- Holds the end fitting of a robot's cable conduit on a casting. One sits on the turret and one on the elbow, which makes 800 a year.
- Datum: the centre of the cable opening, 35 mm across, in a flat face.
- Four M4 threads in that face, at (±21, ±25) mm.
- The fitting is plastic and bought: thread M32 × 1.5, 9 mm long, with a hexagon 36 mm across flats above it and a body 41 mm across.
- M4 cap screws need room for a hex key beside the fitting.
- The conduit, 31.5 mm across, bends and tugs with every move of the arm.
- Indoors, in sight, up to 45 °C.

An M32 thread is easier to cut in a small flat plate than in a large casting, and a damaged one is cheap to replace. The plate is laser-cut from 4 mm 5052 aluminium. The hole is milled to core size and tapped, and the piece is tumbled and painted.

Four millimetres give the fitting between two and three turns of thread. That suits a plastic fitting that is tugged but carries no weight. The other 5 mm of its thread stand in the 35 mm opening, which they clear.

The outline is 56 × 64 mm with 6 mm corners, so 7 mm of metal lies beyond each screw's centre. The screws sit 32.7 mm from the middle and the hexagon's corners reach 20.8 mm. That leaves about 8 mm between them and a screw's head. The plate is symmetrical, so it can't be fitted the wrong way round.

The part in CadQuery (millimetres):

```python
"""Conduit plate."""

import cadquery as cq

CLEARANCE = {3: 3.4, 4: 4.5, 5: 5.5, 6: 6.6, 8: 9, 10: 11, 16: 17}
CONDUIT_PLATE = (56, 64, 4)
CONDUIT_SCREWS = (42, 50)
CONDUIT_M = 32

w, h, t = CONDUIT_PLATE

result = (
    cq.Workplane("XY")
    .box(w, h, t, centered=(True, True, False))
    .edges("|Z")
    .fillet(6)
    # screws
    .faces(">Z")
    .workplane(origin=(0, 0, t))
    .rarray(*CONDUIT_SCREWS, 2, 2)
    .hole(CLEARANCE[4])
    # conduit fitting
    .faces(">Z")
    .workplane(origin=(0, 0, t))
    .hole(CONDUIT_M)
)
```
